A tape cartridge has an opening in its side, 24 mm long and 16.7 mm high, that must be covered whenever it is out of the drive. Measure from the cover's inner face at its front end, rearward and outward. Grooves above and below, 19.3 mm apart and 1.7 mm wide, guide it 19 mm rearward. A drive's finger catches it at the front, no further out than 3 mm, and can push 3 N. A coil, 2.6 mm outside and 2.1 mm inside, shuts it with 0.6 to 1.6 N; it is 36 mm long when shut, has its axis on the inner face at mid-height and bears on a fork with a 2 mm slot, 62.7 mm from the front. A leader pin, whose surface lies 1.5 mm inside, 5.4 mm from the front, must not jump out in a knock. Quantity: 2,000,000 a year, running dry.

Acetal slides dry in plastic grooves and moulds in one piece with everything this cover has to carry. The plate is 26.7 x 18.9 x 1.3 mm. It overlaps the opening's rear edge by 2.7 mm and sits at least 0.9 mm deep in each groove, even when it drops by its play.

A lip 1.5 mm thick at the front end reaches 2.8 mm out from the inner face for the finger. At the rear a stem 1.7 mm in diameter and 39 mm long runs through the coil, which would buckle without it, and its point already reaches 3 mm past the fork's bearing face when shut. A 2.5 mm shoulder gives the coil a full seat.

Opposite the leader pin is a pad 1.2 mm high, which leaves the pin 0.3 mm to move, or 0.5 mm once a knock has pressed the plate outward by its 0.2 mm of play. Its ends are ramped so that it slides past. The mould parts at half the plate's thickness and, for the stem, along its axis on the inner face, so nothing is undercut.

The part in CadQuery (millimetres):

```python
"""Door. Its origin lies on the inner face, at the middle of the rear edge."""

import math

import cadquery as cq

LENGTH = 102
HEIGHT = 21.5
WALL = 1.3
SKIN = 1.1
PLAY = 0.2
END = LENGTH / 2
MID = HEIGHT / 2
IN_Y = END - WALL
LEAD_IN = 0.3
PIN_X = 46.7
PIN_Y = 44.3
PIN_D = 3
DOOR_X = 49.7
DOOR_T = 1.3
DOOR_L = 26.7
DOORWAY_Y = 25.7
JAMB_H = 3.5
LIP_T = 1.5
LIP_H = 1.5
RELIEF_Y = 39.5
RELIEF_H = 2.8
RELIEF_DEPTH = 0.3
PAD_L, PAD_W, PAD_GAP, PAD_RAMP = 6, 2.4, 0.3, 30  # keeps the leader pin in its seat
DOOR_Y = IN_Y - DOOR_L
DOOR_H = HEIGHT - 2 * (SKIN + PLAY)
DOOR_COIL_D = 2.6
STEM_D = 1.7
STEM_L = 39
STEM_ROOT = 2.5


def block(x0, x1, y0, y1, z0, z1):
    return cq.Workplane("XY", origin=(x0, y0, z0)).box(x1 - x0, y1 - y0, z1 - z0, centered=False)


inner, pad = MID - JAMB_H, DOOR_X - PIN_X - PIN_D / 2 - PAD_GAP
door = (
    block(0, DOOR_T, 0, DOOR_L, -DOOR_H / 2, DOOR_H / 2)
    .edges("|Y or (|Z and >Y)")
    .chamfer(LEAD_IN)  # finds the grooves
)
door = door.union(block(DOOR_T / 2, DOOR_T + LIP_H, DOOR_L - LIP_T, DOOR_L, -inner, inner))
relief = block(DOOR_T - RELIEF_DEPTH, DOOR_T, DOORWAY_Y - DOOR_Y, RELIEF_Y - DOOR_Y, DOOR_H / 2 - RELIEF_H, DOOR_H / 2)
door = door.cut(relief).cut(relief.mirror("XY"))

# Ramped pad before the leader pin, and the spring's stem with its shoulder and point
pad_top = PAD_L / 2 - pad / math.tan(math.radians(PAD_RAMP))
pin_pad = (
    cq.Workplane("XY", origin=(0, PIN_Y - DOOR_Y, 0))
    .polyline([(0, -PAD_L / 2), (0, PAD_L / 2), (-pad, pad_top), (-pad, -pad_top)])
    .close()
    .extrude(PAD_W / 2, both=True)
)
stem = (
    cq.Workplane("XY")
    .polyline([
        (0, -STEM_L), (STEM_D / 2 - LEAD_IN, -STEM_L), (STEM_D / 2, 2 * LEAD_IN - STEM_L), (STEM_D / 2, 0),
        (DOOR_COIL_D / 2 - 0.05, 0), (DOOR_COIL_D / 2 - 0.05, STEM_ROOT), (0, STEM_ROOT),
    ])
    .close()
    .revolve(360, (0, 0, 0), (0, 1, 0))
)

result = door.union(pin_pad).union(stem)
```
